A lifting pillar stands on a concrete hall floor, and this part spreads its load into the floor anchors.

- The pillar's foot is a 400 mm disc. Six M16 bolts hold it on a 350 mm circle, evenly spaced, the first at 15 degrees. They reach 19 mm below this part's top face and must find their thread there.
- Six jack screws press on the top face, on the same circle, midway between the bolts.
- Tilting moment: 3.1 kN m, from any side.
- The floor takes M16 anchor studs that stand 42 mm out of the concrete, good for 10 kN each. Washer and nut need 18 mm of that.
- The anchors must be reachable with the pillar in place.
- It must be possible to work grout under the part before the pillar is set.
- Footprint: within 600 x 600 mm.
- 60 a year, indoors.

The anchors have to lie outside the 400 mm foot. On a 450 mm circle a 30 mm washer clears the foot by 10 mm, and a 500 mm disc leaves 16 mm of steel outside each 18 mm hole. Six anchors see at most about 4 × 3,070 / (6 × 0.45) = 4.5 kN each, less than half of what the floor allows.

I turn the anchors 30 degrees from the foot bolts, so each sits between two of them.

The plate is 20 mm S235. That gives the bolts 19 mm of thread with their points still above the concrete, and leaves 22 mm of stud for washer and nut. The 250 mm hole in the middle lets grout in and saves nearly 8 kg.

Outline and anchor holes are laser-cut. The six M16 threads are drilled and tapped in a jig.

The part in CadQuery (millimetres):

```python
"""Floor plate."""

import cadquery as cq

CLEAR = {3: 3.4, 4: 4.5, 5: 5.5, 6: 6.6, 8: 9, 10: 11, 12: 13.5, 16: 18}  # ISO 273 medium, except M16: 18 instead of 17.5
PLATE_T = 20
FLOOR_D, ANCHOR_CIRCLE = 500, 450
GROUT_HOLE = 250
FOOT_CIRCLE = 350
FOOT_BOLTS = 6
BOLT_START = 15
JACK_START = 45

result = (
    cq.Workplane("XY")
    .circle(FLOOR_D / 2)
    .circle(GROUT_HOLE / 2)
    .extrude(PLATE_T)
    .polarArray(ANCHOR_CIRCLE / 2, JACK_START, 360, FOOT_BOLTS)
    .circle(CLEAR[16] / 2)
    .cutThruAll()
    .polarArray(FOOT_CIRCLE / 2, BOLT_START, 360, FOOT_BOLTS)
    .circle(16 / 2)
    .cutThruAll()
)
```
